The main spring of a switch sits on a flat guide rod and pushes against a fixed post. I need the piece between spring and post. It has to turn on the post as the rod swings through 38 degrees.

Take the post's axis as datum.
- Post: 10 mm in diameter, with 26.8 mm free along it between a collar and a lever.
- Spring: 24 mm outside, 3.2 mm wire. Its end must bear 14 mm from the axis, on the cam's side. Peak force 443 N.
- Guide rod: 17 x 3.04 mm, midway along the free length, its width square to the post. It slides through towards the post and past it; a slot in the rod clears the post.
- For assembly, a 3.2 mm hole in the rod lies 11 mm beyond the axis when the switch is OFF. A pin there must be able to hold the spring compressed.

Indoor use, dry. Quantity 3,000 a year.

A U of steel strip suits this: its back seats the spring, its two arms sit on the post, and the rod runs out between them. It is laser cut from 1.9 mm S355, formed over a mandrel and zinc plated.

Over the arms it measures 26 mm, which leaves 0.8 mm of play on the post. The arms have 10.3 mm holes. The back's outer face is 14 mm from them, as the spring requires, and is 30 mm wide for the 24 mm coil.

A slot of 17.3 x 3.34 mm in the back guides the rod with 0.3 mm of play. It also makes the weakest section, 12.7 mm wide. Taken as a beam resting on the arms, the back carries 222 N x 5.4 mm / 7.6 mm3, or about 157 MPa.

The arms run 16 mm past the post's axis, far enough for 3.2 mm holes in line with the rod's. A pin through all three holds the spring until the strut is in place. The arms' ends are rounded to 6 mm.

CAD program (build123d, mm):

```python
"""Swivel."""

from build123d import *

SHEET = 1.52
STRIP = 1.9
PLATE = 3.04
PLAY = 0.3
PIN = 10
ROD_WIDTH = 17
SWIVEL_BACK = 14
SWIVEL_WIDTH = 26
FITTING_HOLE = 11
CUT = Mode.SUBTRACT


def bent(plane, path, width, thickness=SHEET, radius=None):
    """Strip bent along a centre line, to the radius on that line; one thickness inside unless given."""
    path = [Vector(point) for point in path]
    lefts = [Vector(a.Y - b.Y, b.X - a.X).normalized() for a, b in zip(path, path[1:])]
    mitres = [(a + b) * thickness / 2 / (1 + a.dot(b)) for a, b in zip(lefts[:1] + lefts, lefts + lefts[-1:])]
    radii = radius if isinstance(radius, list) else [radius or 1.5 * thickness] * len(path)
    with BuildPart() as strip:
        with BuildSketch(plane) as section:
            add(outline([p + m for p, m in zip(path, mitres)] + [p - m for p, m in zip(path, mitres)][::-1]))
            for corner, mitre, middle, before, after in zip(path[1:], mitres[1:], radii, lefts, lefts[1:]):
                inward = mitre if before.cross(after).Z > 0 else -mitre
                fillet(section.vertices().sort_by_distance(corner - inward)[0], middle + thickness / 2)
                fillet(section.vertices().sort_by_distance(corner + inward)[0], middle - thickness / 2)
        extrude(amount=width / 2, both=True)
    return strip.part


def outline(points, corner=0):
    with BuildSketch() as shape:
        with BuildLine():
            Polyline(points, close=True)
        make_face()
        if corner:
            fillet(shape.vertices(), corner)
    return shape.sketch


def both_sides(half):
    return half + [(x, -y) for x, y in reversed(half)]


side, back = (SWIVEL_WIDTH - STRIP) / 2, STRIP / 2 - SWIVEL_BACK
with BuildPart() as swivel:
    add(bent(Plane.XZ, both_sides([(FITTING_HOLE + 5, side), (back, side)]), 30, STRIP))
    fillet(swivel.edges().filter_by(Axis.Z).group_by(Axis.X)[-1], 6)
    Hole((PIN + PLAY) / 2)
    with Locations((FITTING_HOLE, 0)):
        Hole(3.2 / 2)
    with BuildSketch(Plane.YZ.offset(-SWIVEL_BACK)):
        Rectangle(ROD_WIDTH + PLAY, PLATE + PLAY)
    extrude(amount=STRIP, mode=CUT)

result = swivel.part
```
